A sprung pin that pops up a centrifuge's lid slides in a barrel that is open at the bottom; this piece closes the barrel and supports the spring. From the barrel's lower end, the bore is 6.9 mm wide there, and the pin's flange rests 5.5 mm up and must be free to come down 3.4 mm.

The spring is 3 mm across, of 0.3 mm wire, starts 1 mm up and pushes with 0.8 to 1.4 N. A housing boss, 5.8 mm across with a 2.4 mm pilot hole, ends level with the barrel, 7.5 mm from its axis. Each machine has two such pins, so 40,000 pieces are needed a year.

The load is only 1.4 N, so the shape is ruled by assembly: a slender spring has to find its place from below. A small straight-pull ABS moulding does this.

A 2 mm plate, 9 mm wide, covers the barrel and reaches over to the boss, where one screw holds it through a 3.3 mm hole. A plug 1 mm high enters the bore with about 0.1 mm of play a side and keeps the piece from turning round its single screw. The pin's flange still has 4.5 mm of travel above the plug, more than the 3.4 mm it needs.

The spring is 2.4 mm inside. A spigot 4 mm high tapers from 2.2 mm at its foot to 1.2 mm at its tip, so it enters the spring easily and centres it at the bottom.

The model, in OpenSCAD:

```openscad
// Spring seat.

$fn = 96;

lift_seat_z = 64;
lift_bore = 6.8;
barrel_z = 63;
seat_t = 2;
seat_ear = 7.5;
clear = 3.3;
eps = 0.01;

// A drafted boss: d across at its top z0, wider toward z1
module post(d, z0, z1, taper) {
    h = z0 - z1;
    translate([0, 0, z1])
        cylinder(h = h, r1 = d / 2 + h * tan(taper), r2 = d / 2);
}

// It shuts a lift pin's barrel, and carries the spring on a pointed spigot
plug = lift_seat_z - barrel_z;

module seat() {
    difference() {
        translate([0, 0, -seat_t])
            linear_extrude(seat_t)
                hull() {
                    circle(d = 9);
                    translate([0, seat_ear]) circle(d = 9);
                }
        translate([0, seat_ear, -seat_t - eps])
            cylinder(h = seat_t + 2 * eps, d = clear);
    }
    post(lift_bore - 0.3, plug, 0, 5);
    post(1.2, plug + 4, plug, 7);
}

seat();
```
